This piece holds the forward-looking infrared boards of a cleaning robot behind its bumper window. Datum: body centre at floor level, y to the rear, bearings from the front toward +x.

- Five boards, 26 × 8 × 1.2, at 0, ±32 and ±65°. Each has an emitter and a receiver 9 mm apart, their midpoint 3.5 mm from the board's middle, toward lower bearings on all five.
- Four receiver boards, 16 × 8 × 1.2, at ±11.5 and ±47°. The pair at ±11.5° must see different sides of the dock.
- All boards: back at radius 133.2, middle at z 41.5, fitted from above.
- No emitter may reach its own receiver by reflection from the window. The window's inner face is at radius 147.3 and moves back 3.5 mm. It also floats 2.5 mm to each side, but moves no more than about 3.5 mm in all.
- Six posts, cored for 2.6 mm thread-forming screws, end at z 34.7, at (±20.5, −127), (±62, −112), (±108, −79.9). The middle two carry levers with hub tops at z 34.4, which must stay on.
- 60,000 a year.

Nine boards need nine exact bearings, so one black ABS moulding carries them all. The colour must be carbon black, which also absorbs stray infrared; many black dyes let it through. Its backbone is an arc 1.8 mm thick and 15.3 mm high that spans 73 degrees to each side. Cheeks at each seat have slots open at the top, so the boards drop in. The arc is cut away in front of them.

A reflection from the window would pass over a short screen. A T-shaped blade therefore stands between each emitter and receiver and runs out to radius 143. The pushed-in window comes to 143.8, so about 0.7 mm remains at the blade's corners. Two further blades stand off-centre before the docking receivers and shade one side of each.

Six ears, 1.8 mm thick, take the screws. The ears over the levers lie 0.3 mm above their hubs and keep them on their posts.

The part in CadQuery (millimetres):

```python
"""Sensor carrier."""

from math import atan2, cos, degrees, hypot, radians, sin, tan
import cadquery as cq

SIDES = (1, -1)
DRAFT = 1
FINE = 0.6
CLEAR = {2.2: 2.5, 2.6: 3, 2.9: 3.3}
LEVER_AT = (62, -112)
EYE_BOARD = (-9.5, 16.5, 8, 1.2)
EYES, EYE_R, EYE_Z = (0, 32, -32, 65, -65), 133.2, 41.5
EYE_SHIFT = -(EYE_BOARD[0] + EYE_BOARD[1]) / 2
DOCK_EYES, BEACON_EYES, BEACON_BOARD = (11.5, -11.5), (47, -47), 16  # bearings of the receivers, and their boards' length
BLADE_R, BLADE_TOP, DOCK_SHADE = 143, 47, 3.7  # the blades end just short of the pushed-in window
CARRIER, CARRIER_Z, CARRIER_SPAN, CARRIER_EARS = (137, 138.8), (34.7, 50), 73, [(20.5, -127), (108, -79.9)]


def polar(r, bearing):
    return r * sin(radians(bearing)), -r * cos(radians(bearing))


def on_rim(r, bearing):
    """A frame at the rim: x runs round it and y points inward."""
    return cq.Location(cq.Vector(*polar(r, bearing), 0), cq.Vector(0, 0, 1), bearing)


def block(x0, y0, x1, y1, z0, z1, angle):
    """A rectangle, laid at z0 and extruded to z1; it narrows on the way by the draft angle."""
    return (
        cq.Workplane(origin=((x0 + x1) / 2, (y0 + y1) / 2, z0))
        .rect(abs(x1 - x0), abs(y1 - y0))
        .extrude(z1 - z0, taper=angle)
        .val()
    )


def pocket(x0, y0, x1, y1, z0, z1, angle):
    """A rectangular pocket with its floor at z0; it widens up to z1 by the draft angle."""
    grow = (z1 - z0) * tan(radians(angle))
    return block(x0 - grow, y0 - grow, x1 + grow, y1 + grow, z1, z0, angle)


def mirrored(places):
    return [(s * x, y) for x, y in places for s in SIDES]


CARRIER_SCREWS = mirrored([LEVER_AT, *CARRIER_EARS])


def blade(x, start):
    """A T-shaped light screen that runs out from a board, in the frame at the rim."""
    end = EYE_R - BLADE_R
    return [
        block(x - 0.7, end, x + 0.7, -start, z0, BLADE_TOP, FINE),
        block(x - 3, end, x + 3, end + 1.3, z0, BLADE_TOP, FINE),
    ]


(z0, z1), t, sill = CARRIER_Z, EYE_BOARD[3], EYE_Z - EYE_BOARD[2] / 2
boards = [*[(a, (EYE_BOARD[1] - EYE_BOARD[0]) / 2) for a in EYES], *[(a, BEACON_BOARD / 2) for a in DOCK_EYES + BEACON_EYES]]

# The curved wall: a drafted ring, kept between two drafted ends
r0, r1 = CARRIER
lean = (z1 - z0) * tan(radians(FINE))
span = (
    cq.Workplane(origin=(0, 0, z0))
    .polyline([(0, 0), polar(600, -CARRIER_SPAN), polar(600, CARRIER_SPAN)])
    .close()
    .extrude(z1 - z0, taper=FINE)
)
body = (
    cq.Workplane("XZ")
    .polyline([(r0, z0), (r1, z0), (r1 - lean, z1), (r0 + lean, z1)])
    .close()
    .revolve(360, (0, 0, 0), (0, 1, 0))
    .intersect(span)
)

# Posts at both ends of each board
for a, half in boards:
    for s in SIDES:
        post = block(s * (half - 1.3), -4, s * (half + 1.6), 1.5, z0, z1, FINE)
        body = body.union(cq.Workplane(obj=post.moved(on_rim(EYE_R, a))))

# Screw ears
inside = cq.Workplane(origin=(0, 0, z0)).circle(r0 + 0.5).extrude(1.8)
for x, y in CARRIER_SCREWS:
    r, reach = hypot(x, y), r0 + 0.4
    middle = (r + reach) / 2 / r
    ear = (
        cq.Workplane(origin=(x * middle, y * middle, z0))
        .slot2D(reach - r + 6.4, 6.4, degrees(atan2(y, x)))
        .extrude(1.8)
        .intersect(inside)
    )
    body = body.union(ear)

# Board slots and the windows in front of them
for a, half in boards:
    board = pocket(-half - 0.1, -t - 0.05, half + 0.1, 0.05, sill, z1, FINE)
    window = pocket(-half + 2, -8, half - 2, -2, sill, z1, DRAFT)
    for tool in (board, window):
        body = body.cut(cq.Workplane(obj=tool.moved(on_rim(EYE_R, a))))

# A blade hides each emitter's image in the window from its receiver; two more part the docking pair's views
blades = [(a, blade(EYE_SHIFT, t + 0.1)) for a in EYES]
blades += [(a, blade(-s * DOCK_SHADE, 3)) for a, s in zip(DOCK_EYES, SIDES)]
for a, parts in blades:
    for part in parts:
        body = body.union(cq.Workplane(obj=part.moved(on_rim(EYE_R, a))))

screws = cq.Workplane(origin=(0, 0, z0)).pushPoints(CARRIER_SCREWS).circle(CLEAR[2.6] / 2).extrude(z1 - z0)
result = body.cut(screws)
```
